Four swinging arms are clamped from above by this part, which also hangs the whole head from its lift. From the lift axis and the arms' top faces: M4 studs rise at x and y ±12.5 mm, and a hand knob on each presses down with about 600 N. The arms are 10 mm wide and are swung again at every change of pattern. On top, centred, stands a boss 12.4 mm in diameter with two flats 10.92 mm apart, square to a diagonal; it must not turn, and an M5 countersunk screw with an 11.2 mm head holds it from below. Gripper sleeves 18.5 mm in diameter stand 1.5 mm above the arms' top faces and should slide as close to the hub as possible. The lift puts 2.2 N m of bending through the boss. Yearly need: 100.

A flat plate of 6061-T6, 5 mm thick and 45 mm across, is milled and hard anodised, because the arms rub on it at each resetting. The corners are cut back 14 mm, which lets the gripper sleeves come further in. That still leaves 2 mm of metal outside each 4.5 mm stud hole.

The boss sits in a recess 1.8 mm deep, with flats 11 mm apart that key it with 0.08 mm of play. Its corners have a 1.7 mm radius, so a small end mill can cut them. The 3.2 mm left below just holds the screw's countersink, which is 2.85 mm deep.

The weakest line runs along the diagonal through the recess and two stud holes. There 21.8 mm of full thickness gives 91 mm³, and 2.2 N m makes 24 MPa.

CAD program (build123d, mm):

```python
"""Upper plate."""

from build123d import *

BREAK = 0.4
PLATE_W = 45
PLATE_CUT = 14
PLATE_T = 5
STUD_PITCH = 25
BOSS_FLATS = 11
BOSS_TURN = 45
BOSS_SEAT_D = 13
BOSS_SEAT_DEPTH = 1.8
BOSS_SEAT_R = 1.7
M4_HOLE, M5_HOLE, M5_SINK = 4.5, 5.5, 11.2
CORNERS = ((-1, -1), (1, -1), (1, 1), (-1, 1))
STUDS = [(x * STUD_PITCH / 2, y * STUD_PITCH / 2) for x, y in CORNERS]


def plate_outline():
    a, b = PLATE_W / 2, PLATE_W / 2 - PLATE_CUT
    return [(-b, -a), (b, -a), (a, -b), (a, b), (b, a), (-b, a), (-a, b), (-a, -b)]


def boss_seat():
    with BuildSketch(Plane.XY.offset(PLATE_T)) as seat:
        Circle(BOSS_SEAT_D / 2)
        Rectangle(BOSS_FLATS, PLATE_W, rotation=BOSS_TURN, mode=Mode.INTERSECT)
        fillet([corner for flat in seat.edges().filter_by(GeomType.LINE) for corner in flat.vertices()], BOSS_SEAT_R)
    return seat.sketch


with BuildPart() as plate:
    with BuildSketch():
        Polygon(*plate_outline(), align=None)
    extrude(amount=PLATE_T)
    with Locations(*STUDS):
        Hole(M4_HOLE / 2)
    extrude(boss_seat(), amount=-BOSS_SEAT_DEPTH, mode=Mode.SUBTRACT)
    levels = plate.edges().group_by(Axis.Z)
    chamfer(levels[0] + levels[-1], BREAK)
    with Locations(Rot(180, 0, 0)):
        CounterSinkHole(M5_HOLE / 2, M5_SINK / 2, counter_sink_angle=90)  # ISO 10642 M5

result = plate.part
```
